- Holds the battery pack in a mobile robot's hull; two a year.
- The pack is two sealed batteries side by side, strapped together: 154 wide, 181 long, 167 high, 10 kg. It slides in from the rear and must come out the same way.
- Thin foam lines the sides, so the room for the pack is 160 wide.
- The hull's floor takes four M4 screws from below, at 55 to each side of the pack's middle and 70 before and behind it. The pack stands 10 above that floor.
- A hold-down strap 60 wide comes over the top. Its legs are 164 apart inside, reach down to 50 above the pack's foot and are welded on.
- On a 25° slope the pack pushes forward with 41 N. A door stops it at the rear.

The pack must slide out to the rear, so this is a tray with a floor, two sides and a front, and no back. It is cut from 2 mm 5052 sheet, which folds well and can be welded to the strap.

The sides stand 160 mm apart inside and 164 outside, so the strap's legs lie flat on them. They are 70 mm high, which gives those legs 20 mm of overlap for the weld.

The front flap is 40 mm high and 144 mm wide. Even with the 41 N at its top edge, its fold sees 41 × 40 / 96 = 17 MPa. It is narrower than the tray, so the corners stay open and every fold is a plain one. Four 7.1 mm holes take pressed-in threaded standoffs, which hold the pack 10 mm above the hull's floor.

The model, in CadQuery:

```python
"""Battery box. Open to the rear, where the batteries slide in."""

import cadquery as cq

STANDOFF_D = {3: 4.2, 4: 7.1}
BATTERY, BATTERY_Y, BATTERY_ROOM = (77, 181, 167), 176, (160, 175)  # 12 V 18 Ah case; the room takes cases 2 wider, 2 longer and 4 higher
BOX_T = 2
BOX_SIDE = 70
BOX_FRONT = 40
BOX_FEET = [(x, BATTERY_Y + y) for x in (-55, 55) for y in (-70, 70)]

BOX_X = BATTERY_ROOM[0] / 2 + BOX_T

x, front, rear, bend = BOX_X, -BATTERY[1] / 2, BATTERY[1] / 2, 2 * BOX_T

walls = (
    cq.Workplane("XZ", origin=(0, rear, 0))
    .moveTo(-x, BOX_SIDE)
    .lineTo(-x, bend - BOX_T)
    .tangentArcPoint((bend - x, -BOX_T), relative=False)
    .lineTo(x - bend, -BOX_T)
    .tangentArcPoint((x, bend - BOX_T), relative=False)
    .lineTo(x, BOX_SIDE)
    .lineTo(x - BOX_T, BOX_SIDE)
    .lineTo(x - BOX_T, BOX_T)
    .tangentArcPoint((x - bend, 0), relative=False)
    .lineTo(bend - x, 0)
    .tangentArcPoint((BOX_T - x, BOX_T), relative=False)
    .lineTo(BOX_T - x, BOX_SIDE)
    .close()
    .extrude(rear - front - 2 * bend)
)

front_wall = (
    cq.Workplane("YZ", origin=(10 - x, 0, 0))
    .moveTo(front - BOX_T, BOX_FRONT)
    .lineTo(front - BOX_T, bend - BOX_T)
    .tangentArcPoint((front - BOX_T + bend, -BOX_T), relative=False)
    .lineTo(front + 2 * bend, -BOX_T)
    .lineTo(front + 2 * bend, 0)
    .lineTo(front + BOX_T, 0)
    .tangentArcPoint((front, BOX_T), relative=False)
    .lineTo(front, BOX_FRONT)
    .close()
    .extrude(2 * (x - 10))
)

feet = (
    cq.Workplane("XY")
    .pushPoints([(x, y - BATTERY_Y) for x, y in BOX_FEET])
    .circle(STANDOFF_D[4] / 2)
    .extrude(-BOX_T)
)

result = walls.union(front_wall).cut(feet)
```
